- Top half of a flying-wing toy quadcopter's body. It ducts four rotors and takes the knocks; every gram counts.
- Datum, mm: x from the centreline, y aft of the nose, z above the floor.
- Lower half: meets at z 23. Shared outline: leading edges swept 40° to square tips at (±126, 106), 24 chord; then (±84, 107), (±45, 170), and a tail to y 190. Its floor is at z 18 (filled to z 23 ahead of y 30, climbing to z 22 behind y 147), with 4.1 holes at (±46, 119) down to z 15.
- Propellers: 40 across, blades near z 33, at (0, 39), (±43.5, 84), (0, 145).
- Frame, entering from below: one arm from each rotor toward the middle, up to 4.6 wide, with a lamp board up to z 29 over it. Six strut ends, 3 wide, z 18 to 21.6, at 35° and 145° from +x toward +y (nose rotor), 25° and 117° (rotor at x 43.5), mirrored.
- Circuit board: 26 x 46, centred at y 89, parts up to z 32.
- Styling: raised spine with a 24 x 51 printed film, two low tail fins.
- 200,000 a year.

Knocks and weight point to bead foam, steam-moulded in a two-part tool. A dense EPP with 1.5 mm beads fills a 3 mm skin, so the shell can be hollow. The hollows under the fins stop at z 31.7. A roof at z 33.6, 3 mm under the fins' tops, would thin the skin to 1.6 mm, about one bead, along each fin's foot beside the tail duct. The first 30 mm of the nose stay solid, because that is where it hits.

The ducts are 43 mm at the seam, 50 at the tail, and open upward by 3 degrees a side for release. That leaves 2 mm or more round the blades. Behind the solid nose their walls run down to the lower floor and shield the hollow from the rotors' wash.

The frame enters from below, so each arm has a round-topped window, 5 mm wide and open at the bottom. The notches for the struts flare by 12 degrees a side and guide the shell down.

Two tapered pegs, 4 mm at the tip, fit the lower half's holes and tie the skins together. Under the spine the roof rises to about z 34 and clears the board's parts. The film lies in a recess 0.2 mm deep, which protects its edge. Behind the film the spine slopes to the tail duct. The second of SPINE_FLARES, 4.5, keeps that slope short, and leaves a rim of 1.5 mm and 3 mm of skin. A flare of 7 would cut the rim away over about 14 mm, and leave only 2.2 mm of skin.

The part in build123d (millimetres):

```python
"""Upper wing."""

import functools
from collections import namedtuple
from math import cos, radians, sin, tan
from build123d import *

BELLY_Z, SEAM_Z, TOP_Z = 15, 23, 35
DRAFT = 0.6
FOAM_DRAFT = 3
Rotor = namedtuple("Rotor", "name x y duct heading arm struts knee hand parked")
Arm = namedtuple("Arm", "root width depths channel")
NOSE_Y, WING_X, WING_Y, TAIL_Y = 39, 43.5, 84, 145
DUCT_D, TAIL_DUCT_D = 43, 50  # at the level of the seam
STRUT_Z = 20
ARM = Arm(STRUT_Z, 3.6, (3, 3), 1.6)
TAIL_ARM = Arm(14, 4.6, (3.6, 5.5), 2)  # the tail motor hangs on one low, deep arm, which bears a fingertip's push
ROTORS = [
    Rotor("nose", 0, NOSE_Y, DUCT_D, 90, ARM, (-55, 55), None, 1, 21),
    Rotor("left", WING_X, WING_Y, DUCT_D, 180, ARM, (-63,), -155, -1, 12),
    Rotor("tail", 0, TAIL_Y, TAIL_DUCT_D, 270, TAIL_ARM, (), None, 1, -4),
    Rotor("right", -WING_X, WING_Y, DUCT_D, 0, ARM, (63,), 155, -1, 63),
]
SKIN = 3  # in EPP of 150 g/L the wing's two halves, if solid, would weigh 43 g and not fly, so they are hollow behind a solid nose
SOLID_NOSE = 30  # the nose takes the crashes, and balances the tail
FLOOR_Z, ROOF_Z = BELLY_Z + SKIN, TOP_Z - SKIN
SWEEP, EDGE, TIP_CHORD = 40, 164.5, 24


def along_edge(along, inward):
    """A place on the left wing, measured from the nose along the leading edge and in from it."""
    a = radians(SWEEP)
    return along * cos(a) - inward * sin(a), along * sin(a) + inward * cos(a)


PLAN = [((0, 0), 4), (along_edge(EDGE, 0), 2), (along_edge(EDGE, TIP_CHORD), 2), ((84, 107.5), 6), ((45.5, 170), 3), ((30, 147), 2)]
CROWN = [((0, 21), 3), (along_edge(EDGE - 1, 10.5), 1), (along_edge(EDGE - 1, 13), 1), ((79, 87), 10), ((42, 156), 1.5), ((37, 139), 2)]
ROOM = [((0, 4), 2), (along_edge(EDGE - 3, 3), 1.5), (along_edge(EDGE - 3, 21), 1.5), ((83.3, 102.8), 9), ((45.5, 164), 1.5), ((30, 141), 2)]
ROOM_ROOF = [((0, 21), 2), (along_edge(EDGE - 4, 10.5), 1), (along_edge(EDGE - 4, 13), 1), ((79, 87), 10), ((44, 152), 1), ((37, 137), 2)]
TAIL = [((37.5, 138), 3), ((37.5, 162), 3), ((0, 192), 6)]
TAIL_ROOM = [((34.5, 128), 2), ((34.5, 160.5), 2), ((0, 188), 3)]
TAIL_DRAFT, TAIL_ROUND = 3, 1.2
DECK = Plane(Pos(0, 136, TOP_Z) * Rot(-2.7, 0, 0))  # the top of the tail falls aft
TAIL_RISE = ((147, BELLY_Z), (165, 19.3))  # the underside climbs behind the tail rotor
TIP_RISE, TIP_RISE_WAY = ((28, BELLY_Z), (46, 19.2)), 33  # and from each wing rotor to the tip and the trailing edge, where a narrow band is left under the seam
FIN = [((24.5, 134.5), 2), ((33, 134.5), 4), ((39, 141), 5), ((39, 157.5), 2), ((27, 167.5), 2), ((20, 161), 1.8), ((28, 148), 18)]
FIN_ROOM = [((27, 137.5), 1), ((35.6, 137.5), 4), ((36, 155), 1), ((27, 163), 1)]
FIN_Z, FIN_TILT, FIN_ROUND = 36.6, 1.8, 0.7
FIN_ROOF_Z = 31.7  # the hollow under a fin stops here, to keep the skin at the fin's foot beside the tail duct
SPINE_FOOT = [((18.5, -43), 1), ((19, 47), 1)]
SPINE_TOP = [((12.8, -43), 1), ((13.2, 47), 1)]
SPINE = Pos(0, 88, 37.4) * Rot(1.5, 0, 0)  # the middle of its top, which climbs aft
SPINE_DEPTH, SPINE_FLARES = 3.8, (1.2, 4.5)  # it falls to the rims of the nose and tail ducts, clear of the panel's recess
PANEL_W = 24
PANEL_L = 51
PANEL_R = 4
PANEL_SINK = 0.2
PEGS = [(side * 46, 119) for side in (-1, 1)]  # they set the shells to each other, and tie the skins together
PEG_D = 4
PEG_DRAFT = 2
WINDOW_W, WINDOW_Z = 5, 30.2  # an arm passes the duct's wall here; the lamp stands over it, and the motor's plug goes in under it
KEY_W = 3
KEY_TOP = 21.6
KEY_FLARE = 12
ON_BASE = (Align.CENTER, Align.CENTER, Align.MIN)


def outline(corners, z=0, mirrored=True):
    """A plan with rounded corners at height z; the right half mirrors the left."""
    if mirrored:
        corners = corners + [((-x, y), r) for (x, y), r in reversed(corners) if x]
    with BuildSketch(Plane.XY.offset(z)) as plan:
        Polygon(*[p for p, _ in corners], align=None)
        for p, r in corners:
            fillet(plan.vertices().sort_by_distance((*p, 0))[0], r)
    return plan.sketch


def shoulder(foot, top, z0, z1, lean, steps=6):
    """Sections that curve from one outline to another: a quarter ellipse, with a share of straight bevel (lean)."""
    last, sections = radians(85), []
    for k in range(steps + 1):
        rise = sin(last * k / steps) / sin(last)
        run = lean * rise + (1 - lean) * (1 - cos(last * k / steps)) / (1 - cos(last))
        corners = [((p[0] + (q[0] - p[0]) * run, p[1] + (q[1] - p[1]) * run), r + (s - r) * run) for (p, r), (q, s) in zip(foot, top)]
        sections.append(outline(corners, z0 + (z1 - z0) * rise))
    return sections


def drafted(plan, height, angle=DRAFT):
    """A level plan raised by height, or lowered if that is negative, with sides that lean in by angle."""
    way = (0, 0, 1 if height > 0 else -1)
    with BuildPart() as prism:
        extrude(plan, abs(height), dir=way)
        draft(prism.faces().filter_by(lambda f: abs(f.normal_at().Z) < 0.5), Plane(origin=plan.faces()[0].center(), z_dir=way), angle)
    return prism.part


def slope(degrees):
    return tan(radians(degrees))


def station(rotor, turn=0):
    """The foot of a rotor's axis, with x along its arm, or turned from it."""
    return Pos(rotor.x, rotor.y) * Rot(0, 0, rotor.heading + turn)


def strut_angles(rotor):
    return [*rotor.struts, rotor.knee] if rotor.knee else rotor.struts


def duct_cones(z0, z1, wider=0):
    """The ducts from z0 to z1, or cones that are wider on the radius."""
    with BuildPart() as cones:
        for rotor in ROTORS:
            with Locations((rotor.x, rotor.y, z0)):
                Cone(*[rotor.duct / 2 + wider + (z - SEAM_Z) * slope(FOAM_DRAFT) for z in (z0, z1)], z1 - z0, align=ON_BASE)
    return cones.part


def rising(rise, lift, place, wide):
    """All that lies under a slope that climbs along y, and then runs level."""
    (y0, z0), (y1, z1) = rise
    low = z0 + lift - 5 * (z1 - z0) / (y1 - y0)
    with BuildPart() as wedge:
        with BuildSketch(Plane(place * Plane.YZ.location)):
            Polygon((y0 - 5, low), (y1 + 60, z0 - 5), (y1 + 60, z1 + lift), (y1, z1 + lift), align=None)
        extrude(amount=wide, both=True)
    return wedge.part


def undersides(lift=0):
    """All that lies under the rising undersides of the tail and the tips, or under a floor on them."""
    tips = [rising(TIP_RISE, lift, Pos(side * WING_X, WING_Y) * Rot(0, 0, side * (TIP_RISE_WAY - 90)), 100) for side in (-1, 1)]
    return [rising(TAIL_RISE, lift, Location(), 70), *tips]


def solid_nose():
    with BuildPart() as nose:
        with BuildSketch(Plane.YZ):
            Polygon((0, BELLY_Z), (SOLID_NOSE + 0.5, BELLY_Z), (SOLID_NOSE, SEAM_Z), (SOLID_NOSE + 0.7, TOP_Z), (0, TOP_Z), align=None)
        extrude(amount=60, both=True)
    return nose.part


def tail_deck():
    with BuildPart() as deck:
        add(drafted(outline(TAIL, SEAM_Z), TOP_Z - SEAM_Z + 1, TAIL_DRAFT))
        split(bisect_by=DECK, keep=Keep.BOTTOM)
        fillet(deck.faces().sort_by(Axis.Z)[-1].edges(), TAIL_ROUND)
    return deck.part


def fins():
    with BuildPart() as pair:
        add(drafted(outline(FIN, SEAM_Z, mirrored=False), FIN_Z - SEAM_Z + 2, TAIL_DRAFT))
        split(bisect_by=Plane(Pos(0, FIN[0][0][1], FIN_Z) * Rot(FIN_TILT, 0, 0)), keep=Keep.BOTTOM)
        fillet(pair.faces().sort_by(Axis.Z)[-1].edges(), FIN_ROUND)
        mirror(about=Plane.YZ)
    return pair.part


def spine():
    with BuildPart() as ridge:
        loft([SPINE * s for s in shoulder(SPINE_FOOT, SPINE_TOP, -SPINE_DEPTH, 0, 0.45, 4)])
        for rotor, flare in zip(ROTORS[::2], SPINE_FLARES):
            rim = rotor.duct / 2 + (TOP_Z - SEAM_Z) * slope(FOAM_DRAFT)
            with Locations((rotor.x, rotor.y, TOP_Z + 0.2)):
                Cone(rim - 0.1, rim + 1.3 * flare, 4, align=ON_BASE, mode=Mode.SUBTRACT)
        with BuildSketch(Plane(SPINE).offset(-PANEL_SINK)):
            RectangleRounded(PANEL_W + 0.4, PANEL_L + 0.4, PANEL_R + 0.2)
        extrude(amount=1, mode=Mode.SUBTRACT)
    return ridge.part


@functools.cache
def upper_room():
    """The hollow under the upper shell."""
    with BuildPart() as room:
        loft(shoulder(ROOM, ROOM_ROOF, SEAM_Z, ROOF_Z, 0.15))
        add(split(drafted(outline(TAIL_ROOM, SEAM_Z), ROOF_Z - SEAM_Z, TAIL_DRAFT), DECK.offset(-SKIN), Keep.BOTTOM, mode=Mode.PRIVATE))
        with BuildSketch(Plane(SPINE).offset(-PANEL_SINK - SKIN)):  # head room over the board
            RectangleRounded(PANEL_W + 2, PANEL_L + 2, PANEL_R)
        extrude(amount=-4, taper=-50)
        under_fin = drafted(outline(FIN_ROOM, SEAM_Z, mirrored=False), FIN_ROOF_Z - SEAM_Z, TAIL_DRAFT)
        add([under_fin, under_fin.mirror(Plane.YZ)])
        add(duct_cones(BELLY_Z, TOP_Z + 2, SKIN), mode=Mode.SUBTRACT)
        add(solid_nose(), mode=Mode.SUBTRACT)
    return room.part


def wall_slots(past=0.5):
    """Notches in the ducts' walls, open from below: a round-topped window for each arm, a flared one for each strut."""
    with BuildPart() as slots:
        for rotor in ROTORS:
            lean = (WINDOW_Z - BELLY_Z) * slope(1)
            with BuildSketch(Plane(station(rotor) * Plane.YZ.location).offset(rotor.duct / 2 - 1)) as window:
                Polygon((-WINDOW_W / 2 - lean, BELLY_Z), (WINDOW_W / 2 + lean, BELLY_Z), (WINDOW_W / 2, WINDOW_Z), (-WINDOW_W / 2, WINDOW_Z), align=None)
                fillet(window.vertices().group_by(Axis.Y)[-1], 2)
            extrude(amount=SKIN + 1 + past)
            for turn in strut_angles(rotor):
                with BuildSketch(Plane(station(rotor, turn) * Plane.YZ.location).offset(rotor.duct / 2 - 1)):
                    with Locations((0, BELLY_Z)):
                        Trapezoid(KEY_W + 2 * (KEY_TOP - BELLY_Z) * slope(KEY_FLARE), KEY_TOP - BELLY_Z, 90 - KEY_FLARE, align=(Align.CENTER, Align.MIN))
                extrude(amount=SKIN + 1 + past)
    return slots.part


def pegs(wider=0):
    """They hang from the upper shell's roof, and end flush with the belly."""
    r, high = PEG_D / 2 + wider, ROOF_Z + 0.5 - BELLY_Z
    with BuildPart() as pair:
        with Locations(*[(*place, BELLY_Z) for place in PEGS]):
            Cone(r, r + high * slope(PEG_DRAFT), high, align=ON_BASE)
    return pair.part


@functools.cache
def make_upper_wing():
    with BuildPart() as wing:
        loft(shoulder(PLAN, CROWN, SEAM_Z, TOP_Z, 0.15))
        add([tail_deck(), fins(), spine()])
        add(upper_room(), mode=Mode.SUBTRACT)
        add(duct_cones(FLOOR_Z, SEAM_Z, SKIN) - undersides(SKIN)[0] - solid_nose())  # the ducts' walls reach down to the lower shell's floor
        add(pegs())
        add(duct_cones(BELLY_Z, TOP_Z + 6), mode=Mode.SUBTRACT)
        add(wall_slots(), mode=Mode.SUBTRACT)
    return wing.part


result = make_upper_wing()
```
